- A short pivot, put in from outside, for two joints of a robot: the trunnions of a spring balancer and the wrist. Two pins face each other in each joint.
- Datum: the outer face of the wall that holds the pin; depths run inward.
- Wall: bore 35 mm, 26 mm thick at the wrist and 37 mm at the balancer. Four M6 threads on a 54 mm circle, in a flat face 73 mm across.
- Bearing: 25 mm bore, 15 mm wide at the wrist; a 16 mm bush at the balancer. It stands against a shoulder at 40 mm, and at the wrist is set with a shim of about 1 mm.
- At the wrist, a 35 mm lip seal runs on the pin between 33 and 40 mm.
- Nothing may reach deeper than 57 mm: cables or a spring lie beyond.
- Load: up to 7.5 kN radially and 2 kN of thrust.
- 1,200 a year.

A through pin would block the cables, so each side gets its own stub with a flange that takes the place of the far support.

The pin is turned from 42CrMo4 and ground on journal and seal track. The 35 mm shank fills the wall's bore, runs on as the seal's track and ends at 40 mm as the bearing's shoulder. The 25 mm journal is 15 mm long and stops at 55 mm, 2 mm short of the limit.

At the wrist the bearing's middle lies 8.5 mm beyond the journal's shoulder. There a full 25 mm would see 7,500 x 8.5 / 1,534 = 42 N/mm², which is little for this steel. The bearing and seal set the diameters, not strength.

A grinding wheel cannot leave a sharp corner between journal and shoulder, and the shim, whose bore has no chamfer, would ride up on any radius there. So the journal has a relief groove against the shoulder, 2 mm wide and 0.4 mm deep, with a 0.4 mm radius at its root. The shim is thinner than the groove is wide and can sink into it, so the relief also runs 0.4 mm deep into the shoulder's face, out to 27 mm diameter. The radius then lies behind that face, and the shim seats flat on the rest of it. On the 24.2 mm that remain, the bending stress is 7,500 x 8.5 / 1,386 = 46 N/mm², still little even if the small radius trebles it. The balancer's bush keeps 12 mm of journal between groove and end chamfer, and 7,500 / (25 x 12) = 25 N/mm² is little for a bush that only swings.

The journal is 0.03 mm under size, so the bearing's cone slides on while it is shimmed. The flange is 70 mm across and 10 mm thick, and the heads of its four M6 screws are sunk flush.

The part in CadQuery (millimetres):

```python
"""Stub pin."""

import cadquery as cq

CLEAR = 6.6  # M6
CAP_HEAD = 10  # ISO 4762: head
STUB_D = 35
STUB_REACH = 40
STUB_FLANGE = 10
STUB_BOLTS = 54
RELIEF_WIDE, RELIEF_DEEP, RELIEF_D = 2, 0.4, 27  # for the grinding wheel, in journal and shoulder; its root radius equals its depth
EDGE, RELIEF_EDGE = 1, 0.2  # chamfers on the outside corners

start = -STUB_REACH - 15
journal = (25 - 0.03) / 2
root = journal - RELIEF_DEEP
relief = RELIEF_D / 2
shoulder = (STUB_D - 0.03) / 2
flange = 70 / 2

# The (radius, z) outline of the turned piece
body = (
    cq.Workplane("XZ")
    .moveTo(0, start)
    .lineTo(journal - EDGE, start)
    .lineTo(journal, start + EDGE)
    .lineTo(journal, -STUB_REACH - RELIEF_WIDE - RELIEF_EDGE)
    .lineTo(journal - RELIEF_EDGE, -STUB_REACH - RELIEF_WIDE)
    .lineTo(root, -STUB_REACH - RELIEF_WIDE)
    .lineTo(root, -STUB_REACH)
    .tangentArcPoint((root + RELIEF_DEEP, -STUB_REACH + RELIEF_DEEP), relative=False)
    .lineTo(relief, -STUB_REACH + RELIEF_DEEP)
    .lineTo(relief, -STUB_REACH + RELIEF_EDGE)
    .lineTo(relief + RELIEF_EDGE, -STUB_REACH)  # back out to the shoulder's face
    .lineTo(shoulder - EDGE, -STUB_REACH)
    .lineTo(shoulder, -STUB_REACH + EDGE)
    .lineTo(shoulder, 0)
    .lineTo(flange - EDGE, 0)
    .lineTo(flange, EDGE)
    .lineTo(flange, STUB_FLANGE - EDGE)
    .lineTo(flange - EDGE, STUB_FLANGE)
    .lineTo(0, STUB_FLANGE)
    .close()
    .revolve(360, (0, 0), (0, 1))
)

result = (
    body.faces(">Z")
    .workplane(origin=(0, 0, STUB_FLANGE))
    .polarArray(STUB_BOLTS / 2, 45, 360, 4)
    .cboreHole(CLEAR, CAP_HEAD + 1, 6, depth=STUB_FLANGE)
)
```
